This part ties a kettle's handle and lid hinge to its thin steel jug. Positions are from the jug's axis and the worktop.

- Jug: 0.5 mm stainless, outer radius 59 mm at 182 mm up and 51 mm at 210 mm.
- Lid hinge: 2 mm pin, 57 mm behind the axis, 220.5 mm up. The lid's knuckles are 14.5 mm wide overall. The 1 mm leg of the hinge spring needs an anchor 60.6 mm back, 3.4 mm off centre.
- Plastic spine: two screw bosses, tops at 210 mm, 66.2 mm back and 4 mm to each side, for 2.9 mm screws.
- Handle tube: 12 mm, rising forward at 35 degrees. A 2.9 mm screw crosses it squarely 79 mm back, 202.4 mm up. A plastic cover must clip on beside it, under edges 12 mm apart.

The jug hangs from the handle with at most 40 N, acting on its axis; the spine, tied down at the jug's foot, shares this. Steam is present. 200,000 a year.

One stamping in 1.5 mm stainless 304 does every job, and it welds to the jug without a change of metal.

A tab 28 mm long folds down against the jug. Wings turned forward 10 degrees follow its curve and spread the spot welds. Two ears fold up 15 mm apart, which leaves the knuckles 0.25 mm on each side, with 2.2 mm holes for the pin. A 1.8 mm hole anchors the spring. At the back a tongue 12 mm wide folds down 35 degrees on to the tube, so the tube pushes up against metal and the screw only keeps it from sliding. The tongue's free edges take the cover's clips.

The front of each ear's foot is cut back by 1.4 mm, to 55.5 mm behind the axis, which is 0.7 mm short of the line where the tab starts to bend. A foot as wide as its ear would reach 0.7 mm past that line, with no cut between them, and the sheet would tear or distort there.

Alone, the plate would see 40 N x 66 mm / (9.6 x 1.5² / 6) = 730 N/mm² at the spine's two screw holes, far above the yield of soft 304. The spine must take most of that moment, and the joint must be load tested. Sheet 1 mm thick would more than double that stress.

The part in OpenSCAD (millimetres):

```openscad
// Handle bracket.

$fn = 96;
eps = 0.01;

CLEAR = 3.2;
HEM_Z = 23;
TOP_Z = 212;
HEM_R = 80;
FLANK = [[HEM_R, HEM_Z], [72, 122], [50.3, TOP_Z]];  // three points of the shell's arc, as [radius, height]
BOW_X = -49;
BOW_Z = 132.5;
BOW_R = 74.5;
STRUT_D = 12;
TOP_SLOPE = 35;
STRUT_SCREW = 15.5;
BRACKET_Z = 210;
BRACKET_T = 1.5;
BRACKET_W = 16;
BRACKET_TAB = 28;
EAR_Y = 7.5;
EAR_R = 2.9;
// the bracket's tongue on the strut, and its wings on the shell
TONGUE_W = 12;
TONGUE_END = 4;
WING_W = 7;
WING_L = 25;
WING_TURN = 10;
BRACKET_SCREWS = [[-66.2, -4], [-66.2, 4]];
EAR_CUT = 1.4;  // off the front of the ears' feet, to free them from the tab's bend
HINGE_X = -57;
HINGE_Z = 220.5;
PIN_D = 2;
COIL_R = 4;
COIL_WIRE = 1;
COIL_PITCH = 1.03;
COIL_TURNS = 6.5;
LEG_HOLE_D = 1.8;

// From a to the centre of the circle through a, b and c.
function to_center(a, b, c) =
    let (u = b - a, v = c - a)
    [v.y * (u * u) - u.y * (v * v), u.x * (v * v) - v.x * (u * u)]
        / (2 * (u.x * v.y - u.y * v.x));

FLANK_ARM = to_center(FLANK[0], FLANK[1], FLANK[2]);
FLANK_CENTER = FLANK[0] + FLANK_ARM;
FLANK_R = norm(FLANK_ARM);

// The shell's radius at height z, off outside its outer face.
function flank(z, off = 0) =
    FLANK_CENTER.x + sqrt(pow(FLANK_R + off, 2) - pow(z - FLANK_CENTER.y, 2));

function lean(z) = asin((z - FLANK_CENTER.y) / FLANK_R);

function rising(angle) = [cos(angle), 0, sin(angle)];

BOW_TOP = [BOW_X, 0, BOW_Z] + rising(90 + TOP_SLOPE) * BOW_R;
TAB_LEAN = lean(BRACKET_Z - 2 - BRACKET_TAB / 2);
BRACKET_X = -flank(BRACKET_Z - BRACKET_T, 2 * BRACKET_T + 0.2);
TONGUE_BASE = BOW_TOP + rising(90 + TOP_SLOPE) * (STRUT_D / 2 - BRACKET_T);
TONGUE_RUN = (BRACKET_Z - BRACKET_T - TONGUE_BASE.z) / sin(TOP_SLOPE);  // where the tongue leaves its bend
TONGUE_X = TONGUE_BASE.x + TONGUE_RUN * cos(TOP_SLOPE);
COIL_Y = -COIL_PITCH * COIL_TURNS / 2;
LEG_HOLE = [HINGE_X - COIL_R + (LEG_HOLE_D - COIL_WIRE) / 2, COIL_Y];

t = BRACKET_T;
flat = EAR_Y - BRACKET_T;
neck = EAR_Y - BRACKET_T - 0.5;
ear_drop = HINGE_Z - BRACKET_Z - 2 * t;

// The edge of the bracket's plate, from its ear back to its tongue.
function bracket_side() =
    let (front = HINGE_X - EAR_R - BRACKET_T, back = BRACKET_SCREWS[0].x - 4)
    [
        [front, neck],
        [front, BRACKET_W / 2],
        [back, BRACKET_W / 2],
        [TONGUE_X + 2, TONGUE_W / 2],
        [TONGUE_X - eps, TONGUE_W / 2]
    ];

// A point on the fold between tab and wing.
function fold(radius, turn) =
    [1.5 * t - radius * cos(turn), neck + radius * sin(turn)];

// A bend down from the plate's end at x, towards +x (way 1) or -x (way -1).
module bend(x, wide, way, angle) {
    translate([x, 0, BRACKET_Z - t])
        rotate([90, 0, 0])
            rotate(90)
                rotate_extrude(angle = -way * angle)
                    translate([t, -wide / 2])
                        square([t, wide]);
}

module plate() {
    side = concat(
        [
            [BRACKET_X + eps, neck],
            [HINGE_X + EAR_R - EAR_CUT, neck],
            [HINGE_X + EAR_R - EAR_CUT, flat + eps],
            [HINGE_X - EAR_R, flat + eps],
            [HINGE_X - EAR_R, neck]
        ],
        bracket_side()
    );
    translate([0, 0, BRACKET_Z])
        linear_extrude(t)
            difference() {
                polygon(concat(
                    side,
                    [for (i = [len(side) - 1 : -1 : 0]) [side[i].x, -side[i].y]]
                ));
                for (p = BRACKET_SCREWS)
                    translate(p) circle(d = CLEAR);
                translate(LEG_HOLE) circle(d = LEG_HOLE_D);
            }
}

module tongue() {
    translate(BOW_TOP)
        rotate([0, -TOP_SLOPE, 0])
            translate([0, 0, STRUT_D / 2])
                linear_extrude(t)
                    difference() {
                        translate([TONGUE_END, -TONGUE_W / 2])
                            square([TONGUE_RUN - TONGUE_END + eps, TONGUE_W]);
                        translate([STRUT_SCREW, 0]) circle(d = CLEAR);
                    }
}

// the wings follow the shell
module wing() {
    steps = 4;
    reach = WING_W * [sin(WING_TURN), cos(WING_TURN)];
    linear_extrude(WING_L)
        polygon(concat(
            [[t / 2, neck - eps]],
            [for (i = [0 : steps]) fold(t, WING_TURN * i / steps)],
            [fold(t, WING_TURN) + reach, fold(2 * t, WING_TURN) + reach],
            [for (i = [steps : -1 : 0]) fold(2 * t, WING_TURN * i / steps)],
            [[-t / 2, neck - eps]]
        ));
}

module tab() {
    translate([BRACKET_X, 0, BRACKET_Z - t])
        rotate([0, TAB_LEAN, 0])
            translate([1.5 * t, 0, -BRACKET_TAB]) {
                translate([-t / 2, -neck, 0])
                    cube([t, 2 * neck, BRACKET_TAB + eps]);
                for (s = [0, 1])
                    mirror([0, s, 0]) wing();
            }
}

module ear_foot() {
    translate([HINGE_X, flat, BRACKET_Z + 2 * t])
        rotate([90, 0, 90])
            rotate(-90)
                rotate_extrude(angle = 90)
                    translate([t, -EAR_R])
                        square([t, 2 * EAR_R - EAR_CUT]);
}

module ear() {
    translate([HINGE_X, EAR_Y + t, HINGE_Z])
        rotate([90, 0, 0])
            linear_extrude(t)
                difference() {
                    union() {
                        circle(r = EAR_R);
                        translate([-EAR_R, -ear_drop - eps])
                            square([2 * EAR_R, ear_drop + eps]);
                    }
                    circle(r = PIN_D / 2 + 0.1);
                }
    ear_foot();
}

union() {
    plate();
    bend(BRACKET_X, 2 * neck, 1, 90 + TAB_LEAN);
    bend(TONGUE_X, TONGUE_W, -1, TOP_SLOPE);
    tongue();
    tab();
    for (s = [0, 1])
        mirror([0, s, 0]) ear();
}
```
